The gimbal's motion sensor rides under the camera and needs a housing. It is a small board, 24 × 20 × 5 mm, 4 g, fixed with double-sided tape. Its lead arrives from behind, and the crew needs a service opening in front for a plug, at least 10 × 4 mm.

The housing hangs under the camera's saddle, which ends in two flat feet, each 10 mm wide, with 42 mm between them. An M3 thread in each, 6 mm deep in use, lies 26 mm left or right of the middle; take the point between them as datum. From 12 mm ahead of the datum, a clamp lug reaches down from each foot. Behind it the saddle runs on for 29 mm. The tilt axis is 57 mm above, and everything must stay within 100 mm of it.

The sensor must not shake against the saddle. Dry, outdoors, 50 a year.

Fifty small boxes with openings on several sides suit printing in PA12 powder, and the openings also let the loose powder out.

The box is 68 × 38 × 24 mm with 2 mm walls. It sits 8.5 mm behind the screws, so its front stays 1.5 mm clear of the lugs. Its farthest edge is √(81² + 27.5²) = 86 mm from the tilt axis.

Two solid pillars, joined to the side walls, carry the clamping force. The screws enter from below through 6.5 mm wells and bear on 4 mm of nylon right under the saddle, so M3 × 10 screws reach 6 mm into the metal and the walls aren't squeezed.

The board slides in through a 28 × 12 mm opening at the back, level with the floor, which also passes the lead. The service opening is 12 × 7 mm and also starts level with the floor. A 12 × 5 mm opening at half the box's height would miss the board: it would start 9.5 mm above the underside, while the board on the floor ends at 2 + 5 = 7 mm, so a plug would pass 2.5 mm above it. This one runs from 2 to 9 mm above the underside, which leaves room for the tape's thickness.

The model, in FreeCAD:

```python
"""IMU case. The origin is the middle of its top, 8.5 mm behind the datum between the saddle's threads; y points backward."""

import FreeCAD as App
import Part
from FreeCAD import Vector

CLEAR = {2: 2.4, 2.5: 2.9, 3: 3.4, 4: 4.5, 5: 5.5}  # ISO 273 medium
IMU_CASE, IMU_CASE_Y, IMU_SCREW_X = (68, 38, 24), 8.5, 26


def rounded_box(length, width, height, radius, z):
    """A box centred on the z axis, its bottom at z, with rounded upright edges."""
    box = Part.makeBox(length, width, height, Vector(-length / 2, -width / 2, z))
    return box.makeFillet(radius, [e for e in box.Edges if e.BoundBox.ZLength > height / 2])


def slot(x, y, length, width, height, z):
    """An upright slot-shaped post, long in x, centred on x, y, its bottom at z."""
    r = width / 2
    h = length / 2 - r
    a, b = Vector(x - h, y - r, z), Vector(x + h, y - r, z)
    c, d = Vector(x + h, y + r, z), Vector(x - h, y + r, z)
    outline = Part.Wire([
        Part.LineSegment(a, b).toShape(),
        Part.Arc(b, Vector(x + h + r, y, z), c).toShape(),
        Part.LineSegment(c, d).toShape(),
        Part.Arc(d, Vector(x - h - r, y, z), a).toShape(),
    ])
    return Part.Face(outline).extrude(Vector(0, 0, height))


screws = [(s * IMU_SCREW_X, -IMU_CASE_Y) for s in (-1, 1)]

# z = 0 on its top; the board slides in from behind
case = rounded_box(*IMU_CASE, 4, -IMU_CASE[2])

floor = 2 - IMU_CASE[2]
cavity = rounded_box(IMU_CASE[0] - 4, IMU_CASE[1] - 4, IMU_CASE[2] - 4, 2, floor)
for x, y in screws:
    cavity = cavity.cut(slot(x * 1.1, y, 15, 10, IMU_CASE[2] - 4, floor))
case = case.cut(cavity)

case = case.cut(Part.makeBox(28, 6, 12, Vector(-14, IMU_CASE[1] / 2 - 3, floor)))  # also the cable's way
case = case.cut(Part.makeBox(12, 6, 7, Vector(-6, -IMU_CASE[1] / 2 - 3, floor)))  # service port, level with the floor as the board is

for x, y in screws:
    bottom = Vector(x, y, -IMU_CASE[2])
    case = case.cut(Part.makeCylinder(CLEAR[3] / 2, IMU_CASE[2], bottom))
    case = case.cut(Part.makeCylinder(6.5 / 2, IMU_CASE[2] - 4, bottom))

result = case.removeSplitter()
Part.show(result)
```
